800 of these are needed a year. It is the part of the carton clamp that presses a rubber pad, 460 x 130 x 5 mm, against the side of a 600 mm long carton with 1,050 N.

It hangs under a plate 19 mm thick whose lower edge has two lands, from 93 to 137 mm either side of the middle. They carry M8 threads, 21 deep, at ±104 and ±126 mm, on a line 17 mm behind the pad's back. The pad is bonded on, so its backing must be flat and start at the lands' height. Beside the carton, room is short: stay within 35 mm behind the pad's back. The carton weighs up to 40 kg. Dry hall, cardboard dust.

A long piece with one section all the way, 376 m of it a year: I have it extruded in 6063-T6, then saw it to 470 mm and drill four holes.

The section is an L. Its top flange, 28 mm wide and 12 thick, goes under the lands, and the M8 screws pass up through it. The flat face is 140 mm high and takes the whole pad.

Behind the pad the wall is mostly 6 mm thick. The force acts 58 mm below the flange: 1,050 N x 58 mm on 470 x 6²/6 mm³ gives 22 MPa, spread along the jaw. Just under the flange the thin wall also leaves room for the screw heads. Two bands of 9 mm, one along the lower edge, stiffen the ends, which reach 98 mm past the lands.

CAD program (OpenSCAD, mm):

```openscad
// Jaw.

$fn = 96;

CLEARANCE_M8 = 9;

CARTON = [400, 600, 385];
HANGER_X = 212.5;
HANGER_T = 19.05;
JAW_H = 140;
JAW_L = 470;
PAD_T = 5;
JAW_SCREWS_Y = [-126, -104, 104, 126];
JAW_X = CARTON[0] / 2 + PAD_T;
JAW_SECTION = [
    [0, 0], [0, -JAW_H], [9, -JAW_H],
    [9, -128], [6, -126], [6, -104], [9, -102],
    [9, -94], [6, -92], [6, -12],
    [28, -12], [28, 0]
];
JAW_SCREWS_X = HANGER_X + HANGER_T / 2 - JAW_X;
FLANGE_T = 12;

eps = 0.01;

module jaw_screws() {
    for (y = JAW_SCREWS_Y)
        translate([JAW_SCREWS_X, y, -FLANGE_T - eps])
            cylinder(d = CLEARANCE_M8, h = FLANGE_T + 2 * eps);
}

difference() {
    rotate([90, 0, 0])
        linear_extrude(height = JAW_L, center = true)
            polygon(JAW_SECTION);
    jaw_screws();
}
```
